A small cover closes the right flank of an animatronic chest, between breastplate and back cover. Datum is the midpoint between the shoulder axes; y runs to the back, heights are from the datum.

It is held by the edge of a 6 mm aluminium floor plate. That edge is 98 mm out from the middle and runs straight from y −31 to 3. It has M3 threads, 7 mm deep, at y −24 and −8, height −123. The breastplate ends at y −34 and the back cover begins at y 38. The chest's styled surface is 126 mm out at height −70, 125 at −100, 117 at −130 and 106 at −172.

The upper arm can brush against it, and it comes off for access to the shoulder-lifting drive. We need 50 a year.

The panel is cut from the same styled surface as its neighbours, so the flank reads as one body. It is printed in PA12, 2.5 mm thick, and painted silver outside.

It runs from y −31 to 36, which leaves gaps of 3 mm at the breastplate and 2 mm at the back cover. It can then be lifted off sideways without loosening either.

The floor's edge lies some 20 mm inside the surface. Two 10 mm bosses bridge that distance and seat on the edge. Each has a 4 mm floor, so an M3 × 10 screw gets 6 mm of the 7 mm thread, and the head sinks in a well where the arm can't catch it. Two screws, 16 mm apart, are enough for so light a piece and keep it from turning.

Most corners are rounded by 4 to 12 mm, and the lower edge dips below the floor.

The model, in CadQuery:

```python
"""Right rib panel."""

import math
import cadquery as cq

WALL = 2.5
THREAD = {2: (0.4, 2.4, 4.4, 3.8, 1.5), 3: (0.5, 3.4, 6.8, 5.5, 2.5), 4: (0.7, 4.5, 9.1, 7, 3), 5: (0.8, 5.5, 11.3, 8.5, 4),
          6: (1.0, 6.6, 13.5, 10, 5), 8: (1.25, 9, 18, 13, 6), 10: (1.5, 11, 22.5, 16, 8)}
CHEST_FLOOR_Z = (-126, -120)
CHEST_FLOOR_X = 98
RIB_SCREWS = (-24, -8)
CHEST = [(-172, -106, 106, -112, 70, 3), (-130, -117, 117, -126, 82, 3), (-100, -125, 125, -132, 88, 3), (-70, -126, 126, -131, 90, 3),
         (-40, -119, 119, -116, 90, 3), (-10, -109, 109, -92, 87, 3.2), (20, -106, 106, -74, 79, 3.6), (52, -104, 104, -62, 64, 3.8)]


def rods(points, x, length, d):
    """Cylinders along X that start at x, at points (y, z)."""
    return cq.Workplane("YZ", origin=(x, 0, 0)).pushPoints(points).circle(d / 2).extrude(length)


def prism(points, low, high):
    """An outline drawn along X through corners (y, z), or (y, z, radius) where they are rounded."""
    body = cq.Workplane("YZ", origin=(low, 0, 0)).polyline([p[:2] for p in points]).close().extrude(high - low)
    for y, z, *radius in points:
        if radius:
            body = body.edges(cq.selectors.NearestToPointSelector(((low + high) / 2, y, z))).fillet(radius[0])
    return body


def stations(rows, count):
    """Rows at even steps, on curves that pass through the given ones and never overshoot them."""
    flat = [(*r[:5], r[5], r[5], (r[3] + r[4]) / 2) for r in rows]
    steps = [math.hypot(b[0] - a[0], max(abs(v - u) for u, v in zip(a[1:5], b[1:5]))) for a, b in zip(flat, flat[1:])]
    rates = [[(v - u) / h for u, v in zip(a, b)] for a, b, h in zip(flat, flat[1:], steps)]
    slopes = [rates[0], *([2 * p * q / (p + q) if p * q > 0 else 0 for p, q in zip(a, b)] for a, b in zip(rates, rates[1:])), rates[-1]]
    out = []
    for i in range(count):
        s, k = i * sum(steps) / (count - 1), 0
        while k < len(steps) - 1 and s > steps[k]:
            s, k = s - steps[k], k + 1
        t, h = s / steps[k], steps[k]
        out.append([(1 + 2 * t) * (1 - t) ** 2 * a + t * (1 - t) ** 2 * h * p + t * t * (3 - 2 * t) * b + t * t * (t - 1) * h * q
                    for a, b, p, q in zip(flat[k], flat[k + 1], slopes[k], slopes[k + 1])])
    return out


def inset(rows, wall):
    """The same stations, one wall further in."""
    out = []
    for k, row in enumerate(rows):
        a, b = rows[max(k - 1, 0)], rows[min(k + 1, len(rows) - 1)]
        leans = [math.atan2((b[i] - a[i]) * (-1) ** i, b[0] - a[0]) for i in range(1, 5)]
        rise = wall * math.sin(min(leans, key=abs) if min(leans) * max(leans) > 0 else 0)
        sides = [row[i] - (-1) ** i * (wall - rise * math.sin(lean)) / math.cos(lean) for i, lean in enumerate(leans, 1)]
        out.append([row[0] + rise, *sides, *row[5:]])
    return out


def sculpt(rows, wall, relief, count, around, crowd):
    """A smooth solid through rows; with a wall, the room inside it. relief moves each point of it, crowd draws the points to the front."""
    wires = []
    for z, x0, x1, y0, y1, front, back, mid in inset(stations(rows, count), wall):
        points = []
        for k in range(around):
            t = math.tau * k / around
            s, c = math.sin(t + crowd * math.sin(t)), math.cos(t + crowd * math.sin(t))
            n = back if c > 0 else front
            r = (abs(s) ** n + abs(c) ** n) ** (-1 / n)
            p = cq.Vector((x0 + x1) / 2 - (x1 - x0) / 2 * r * s, mid + (y1 - mid if c > 0 else mid - y0) * r * c, z)
            points.append(relief(p))
        edge = cq.Edge.makeSpline(points, periodic=True, parameters=list(range(around + 1)))
        wires.append(cq.Wire.assembleEdges([edge]))
    return cq.Workplane(obj=cq.Solid.makeLoft(wires))


def mound(u, v=0):
    return math.exp(-u * u - v * v)


def step(u):
    return (1 + math.tanh(u)) / 2


def chest_relief(p):
    """Two raised lobes under the collar bones, a flat between the breasts, and the crease where each of them begins."""
    if p.y > -20:
        return p
    x = abs(p.x)
    lobe = 11 * step((x - 30 - 0.016 * (p.z - 6) ** 2) / 5) * step((p.z + 16) / 9) * step((92 - x) / 14) * step((44 - p.z) / 12)
    breast = 9 * step((x - 46 - 0.1 * (p.z + 60)) / 5) * mound((x - 60) / 36, (p.z + 58) / 27)
    return cq.Vector(p.x, p.y - lobe - breast, p.z)


def chest(wall=0):
    return sculpt(CHEST, wall, chest_relief, 32, 96, 0.4)


def make_left_rib_panel():
    feet = [(y, sum(CHEST_FLOOR_Z) / 2) for y in RIB_SCREWS]
    border = prism([(-31, -72, 4), (-31, -129, 6), (18, -160, 12), (36, -152), (36, -66, 4), (0, -82, 40)], 60, 140)
    room = chest(WALL).cut(rods(feet, CHEST_FLOOR_X, 50, 10), clean=False)
    return (
        chest()
        .intersect(border, clean=False)
        .cut(room, clean=False)
        # A screw's way through each boss, and the well for its head above the floor.
        .cut(rods(feet, CHEST_FLOOR_X - 1, 5, THREAD[3][1]), clean=False)
        .cut(rods(feet, CHEST_FLOOR_X + 4, 86, THREAD[3][3] + 0.8), clean=False)
    )


left = make_left_rib_panel()

result = left.mirror("YZ")
```
